Design the part that lifts a scooter's foot-brake flap off the tyre after each use.

- Datum: the hinge pin's axis. The pin is 5 mm across, and the lugs that carry it stand 18 mm apart.
- Fixed support: a wall whose rear face is about 4.6 mm in front of the axis and whose top is 9 mm below it. The floor is 16 mm below the axis.
- Flap: a cross rib 12 mm behind the axis, its underside 4.6 mm above the flap's centre line. That line rises 12 degrees to the rear at rest, and turns down 4.5 degrees in braking.
- The flap weighs less than 1 N, centred about 45 mm behind the pin, and must not rattle.
- Mud and rain; 60,000 a year.

The flap's weight needs at most 45 Nmm, and the pin is already there to hold a coil, so a torsion spring round it is the compact answer.

It has about 4.1 turns of 1.2 mm spring steel wire on an 8.2 mm mean diameter. Fitting tightens the coil to 8 mm; the 6.8 mm inside still leaves room round the 5 mm pin, and the whole coil takes about 7 mm of the 18 mm between the lugs.

Both legs are 14 mm long. One points straight down behind the wall and overlaps it by 5 mm, clear of the floor. The other lies along the flap under its rib.

The spring is wound up 40 degrees when fitted. That gives about 140 Nmm, three times what the weight needs, at roughly 810 MPa in the wire. It is coiled, then zinc plated and baked.

The model draws the spring free, as it is coiled: 1478 degrees of coil, with the flap's leg rising 52 degrees to the rear. Coiled to its fitted shape, with 1518 degrees and that leg at 12, it would have no torque at rest, and the flap would sag onto the tyre.

The model, in FreeCAD:

```python
"""Brake spring as coiled, before fitting winds it up 40 degrees. z is the pin, x points forward and y up; the first leg bears on the fixed wall, the last lifts the flap."""

import math

import FreeCAD as App
import Part
from FreeCAD import Vector

BRAKE_TILT, WIND_UP = 12, 40  # rise of the flap's leg once fitted, and how far fitting turns it down
COIL_R, COIL_WIRE, COIL_TURNS, COIL_PITCH, COIL_LEG = 4.1, 1.2, 4, 1.4, 14
COIL_ANGLE = 360 * COIL_TURNS + 90 - BRAKE_TILT - WIND_UP
COIL_L = COIL_PITCH * COIL_ANGLE / 360

coil = Part.makeHelix(COIL_PITCH, COIL_L, COIL_R).Edges[0]
start = coil.Vertexes[0].Point
end = coil.Vertexes[-1].Point
foot = Part.makeLine(Vector(COIL_R, -COIL_LEG, 0), start)
angle = math.radians(COIL_ANGLE)
leg = Part.makeLine(end, end + Vector(-math.sin(angle), math.cos(angle), 0) * COIL_LEG)
wire = Part.Wire([foot, coil, leg])

profile = Part.Wire(
    Part.makeCircle(COIL_WIRE / 2, Vector(COIL_R, -COIL_LEG, 0), Vector(0, 1, 0))
)
spring = wire.makePipeShell([profile], True, False)

result = spring
Part.show(result)
```
